Fingers turn this screw to set the jaw gap of locking pliers, often with oil on them. It runs in an M10 × 1.5 thread 10.5 mm long at the rear of the handle. Its front end is the datum: at the innermost setting that thread begins 39.9 mm behind it, and the screw must back out 39.7 mm from there and still hold. The front end carries 2.1 kN from a hardened strut, 4 mm thick with a round end of 6.1 mm radius, which rocks on it. The setting must not drift under load. Behind the handle there is free room. We need 20,000 a year.

At the innermost setting the thread's rear face is 50.4 mm behind the front end, so a shank 55.5 mm long keeps the knob 5 mm clear of the handle. Backed out fully, 9.5 mm of thread is still engaged.

The end is flat and 7.5 mm across, wider than the 4 mm strut, with a chamfer to start the thread. The strut presses on it at about 1,760 MPa, so the screw is hardened. The thread's lead angle, 1.5 / (π × 9.03) or 3°, is well under the friction angle, so thrust cannot turn it.

I cold head it from 23MnB4 wire and roll the thread and the knob's diamond knurl. The knob is 18.5 mm across and 9 mm long, about twice the 8.9 mm blank. It takes 39 mm of wire, over four diameters, so it is upset in two blows. Nickel plating finishes it.

CAD program (FreeCAD, mm):

```python
"""Adjusting screw."""

import FreeCAD as App
import Part
from FreeCAD import Vector

THREAD, PITCH = 10, 1.5                    # M10
END_D, END_CHAMFER = 7.5, 1.2
SCREW_LENGTH, KNOB_D, KNOB_LENGTH = 55.5, 18.5, 9    # the knob's diamond knurl is rolled on, and drawn plain
SHANK_D = THREAD - 0.65 * PITCH - 0.1      # the thread is rolled up from this, to 6g after plating
THREAD_END = SCREW_LENGTH - 1.5 * PITCH

profile = [
    (0, 0), (END_D / 2, 0), (THREAD / 2, END_CHAMFER), (THREAD / 2, THREAD_END),
    (SHANK_D / 2, THREAD_END), (SHANK_D / 2, SCREW_LENGTH), (KNOB_D / 2, SCREW_LENGTH),
    (KNOB_D / 2, SCREW_LENGTH + KNOB_LENGTH), (0, SCREW_LENGTH + KNOB_LENGTH), (0, 0),
]
face = Part.Face(Part.makePolygon([Vector(r, 0, z) for r, z in profile]))
screw = face.revolve(Vector(0, 0, 0), Vector(0, 0, 1), 360)

# both rims of the knob
rims = [
    e for e in screw.Edges
    if isinstance(e.Curve, Part.Circle) and abs(e.Curve.Radius - KNOB_D / 2) < 1e-4
]
screw = screw.makeFillet(1, rims)

# the shank's root under the knob
root = [
    e for e in screw.Edges
    if isinstance(e.Curve, Part.Circle)
    and abs(e.Curve.Radius - SHANK_D / 2) < 1e-4
    and abs(e.Curve.Center.z - SCREW_LENGTH) < 1e-4
]
screw = screw.makeFillet(0.5, root)

result = screw
Part.show(result)
```
